This frame carries the clamps and interlock inside a tap-off box. Heights are from midway between the clamp shafts, depths from the door's face.
- Shafts, 10.2 mm thick, turn 90° at heights ±133.2.
- Their levers are 26 mm wide, at depth 38 to 42. The long ends (61 mm) point to mid-height when shut and away from the left wall when open; the tails are 27 mm. Stop both positions against 50 N at the long end.
- A 21 mm wide slider moves 8 mm up a face at depth 45. A striker, 3 x 40 mm, passes through at +15.5. As the door swings, its middle shifts sideways there, from 4 mm on the far side of the shafts' line to 4 mm on the left wall's side.
- The slider's spring, 9 mm outside and 7.2 inside, pushes up against the frame at -25.5. It is 24 mm long with the slider up and 32 mm with it down.
- A 7 mm padlock shackle passes at +50.5.
- The left wall's inner face is 33.5 mm from the shafts. By depth and height, it has 4 mm rivets at (57, -91.5), (187, -91.5) and (57, 132.5), an M5 screw at (187, 132.5), and handle screws (250 N) at (124, -69.5) and (124, 30.5).
- 2,000 a year.

Shafts, slider, stops and handle all need support near the left wall, so one folded sheet serves them all. It is 1.9 mm galvanised steel, laser-cut and bent, and needs no coating inside the box.

A flange 151 mm deep lies on the wall and backs the handle's screws. From it a shelf stands out at depth 45. The shafts turn there in 10.5 mm holes, and the slider runs on its front. A window of 14 x 42 mm passes the striker with 1 mm to spare above and below. The spring has its own window, with a 4 mm tongue that enters its bore. The padlock's hole is 8 mm.

At each end of the shelf a tab 20 mm long folds forward. Its inner face stops the lever's tail when shut, and its end stops the lever's side when open, so one tab does both. At the shut stop, a 50 N push becomes about 50 x 61 / 20 = 150 N on the tab's face, which bends it at about 75 MPa.

The model, in build123d:

```python
"""Clamp frame. Backs the left wall and its handle. Its shelf bears the shafts and slider, its two tabs stop the levers."""

from build123d import *

T = 1.52
PLATE = 1.9
CLEAR_5 = 5.5
W = 600
H = 400
D = 200
BACK_Y = D - T
BOW_SPAN = 100
BOW_Y = 124
WALL_RIVETS, BOND_SCREW = [(57, 352), (57, 128), (187, 128)], (187, 352)
TRUNK_Z = 220
TRUNK_H = 240
BUSH_D = 25.4
CLAMP_X, SHELF_Y, LEVER_W, THROW, TRUNK_PLAY = -265, 45, 26, 8, 1
CLAMP_SPAN, CLAMP_Z = TRUNK_H + BUSH_D + TRUNK_PLAY, TRUNK_Z - TRUNK_PLAY / 2
JOURNAL_D = 10.2
STRIKER_Z = 235
STRIKER_W = 40
WINDOW_W = 14
PADLOCK_Z = 270
PADLOCK_D = 8
COIL_Z = 170
COIL_D = 9
COIL_L = 24


def section(points, t, radius=None):
    """A bent sheet's section, from the corners of its middle line and its inside radius."""
    with BuildSketch() as s:
        with BuildLine():
            FilletPolyline(*points, radius=(radius or t) + t / 2)
        trace(line_width=t)
    return s.sketch


def both_sides(points):
    return [(-x, y) for x, y in reversed(points)] + points


def left_wall_holes():
    with BuildSketch() as s:
        with Locations(*WALL_RIVETS):
            Circle(4.1 / 2)
        with Locations(BOND_SCREW, (BOW_Y, (H - BOW_SPAN) / 2), (BOW_Y, (H + BOW_SPAN) / 2)):
            Circle(CLEAR_5 / 2)
    return s.sketch


def spring_window():
    with BuildSketch() as s:
        Polygon(*both_sides([(2, 4), (2, 0), (COIL_D / 2 + 0.3, 0), (COIL_D / 2 + 0.3, COIL_L + THROW + 1)]), align=None)
    return s.sketch


wall, shelf, tab, half = T + PLATE / 2 - W / 2 - CLAMP_X, SHELF_Y + PLATE / 2, (LEVER_W + PLATE) / 2, CLAMP_SPAN / 2 + 33
with BuildPart() as p:
    with BuildSketch():
        add(section([(wall, BACK_Y - 2), (wall, shelf), (tab, shelf), (tab, SHELF_Y - 10)], PLATE))
    extrude(amount=half, both=True)
    with Locations((10, SHELF_Y)):
        Box(10, 30, CLAMP_SPAN + LEVER_W, align=(Align.MIN, Align.CENTER, Align.CENTER), mode=Mode.SUBTRACT)
    with BuildSketch(Plane.XZ.offset(-SHELF_Y)):
        with GridLocations(0, CLAMP_SPAN, 1, 2):
            Circle(JOURNAL_D / 2 + 0.15)
        with Locations((0, STRIKER_Z - CLAMP_Z)):
            Rectangle(WINDOW_W, STRIKER_W + 2)
        with Locations((0, COIL_Z + COIL_L - CLAMP_Z)):
            add(spring_window(), rotation=180)
        with Locations((0, PADLOCK_Z - CLAMP_Z)):
            Circle(PADLOCK_D / 2)
    extrude(amount=-PLATE, mode=Mode.SUBTRACT)
    with BuildSketch(Plane.YZ.shift_origin((0, 0, -CLAMP_Z)).offset(wall)):
        add(left_wall_holes())
    extrude(amount=PLATE, both=True, mode=Mode.SUBTRACT)

result = p.part
```
